An oven's fan motor stands on a stool on the cabinet's 1.5 mm roof deck. The wheel hangs below on a 190 mm shaft and runs only 8 mm above a fixed sheet, 5 mm at 200 °C, so the deck must not sag or tilt under it. Design the stiffener that goes under the deck at each side of the motor.

Datum: the fan axis at the deck's underside, x to the right, y backward.

- Stool bolts: M6, from above, at x = ±110, y = ±55, through 6.6 mm holes in the deck. Wool closes the space below, so nobody can hold a nut there.
- The deck's turned-down rims have inner faces at y = -609 and y = 234, with 1.5 mm inside bends.
- A probe fitting's hole begins at x = -141.
- The wool's upper layer, 35 thick, may be grooved. The liner's roof, at 200 °C, lies 95 below the deck.

Motor, stool and wheel weigh about 70 N. Yearly need: 1200.

Stiffness matters here more than strength, since each stiffener carries only about 35 N. A channel gives it with little metal: 50 wide, 25 deep, 2 mm DC01, laser-cut and bent, then welded under the deck and powder-coated.

Taken as a beam held at its ends, it sags 35 x 606² x 230² / (3 x 210,000 x 11,600 x 836) = 0.11 mm at the motor. That is small against the wheel's gap, even the 5 mm left at 200 °C.

It is 836 long, nearly the deck's full depth, so the load reaches the rims at front and back. The 3.7 mm left at each end keeps it off the rims' bends.

The web lies against the deck and the legs point down. Two 8.7 mm holes in the web take M6 self-clinching nuts, so the stool is bolted from above only.

A depth of 25 stays within the upper wool layer and leaves 70 mm of wool between steel and hot liner.

The model, in OpenSCAD:

```openscad
// Deck stiffener, drawn upside down: z = 0 is the web's face against the deck, z points down and y forward.
// The origin is at the middle of its width and length, 187.6 in front of the fan axis.

$fn = 96;

SIDES = [1, -1];
DEPTH = 850;
SKIN = 1.2;
CLINCH_6 = 8.7;  // hole
SHELL_Y = (DEPTH - SKIN) / 2;
CHANNEL_T = 2;
STIFFENER_W = 50;  // under the deck
STIFFENER_H = 25;
STIFFENER_L = 836;
FAN_Y = 612;
STOOL_PITCH = 110;  // between the stool bolts along the stiffener
eps = 0.01;

// A section w wide from bottom to top, with its lower corners rounded.
module trough(w, bottom, top, r) {
    hull() {
        for (s = SIDES)
            translate([s * (w / 2 - r), bottom + r])
                circle(r);
        translate([-w / 2, bottom + r])
            square([w, top - bottom - r]);
    }
}

// A sheet w x l overall on z = 0, with both long sides bent up to height h at inside radius t.
module channel(w, l, h, t) {
    rotate([90, 0, 0])
        linear_extrude(height = l, center = true)
            difference() {
                trough(w, 0, h, 2 * t);
                trough(w - 2 * t, t, h + eps, t);
            }
}

difference() {
    channel(STIFFENER_W, STIFFENER_L, STIFFENER_H, CHANNEL_T);

    // Holes under the stool bolts
    for (s = SIDES)
        translate([0, SHELL_Y - FAN_Y + s * STOOL_PITCH / 2, -eps])
            cylinder(d = CLINCH_6, h = CHANNEL_T + 2 * eps);
}
```
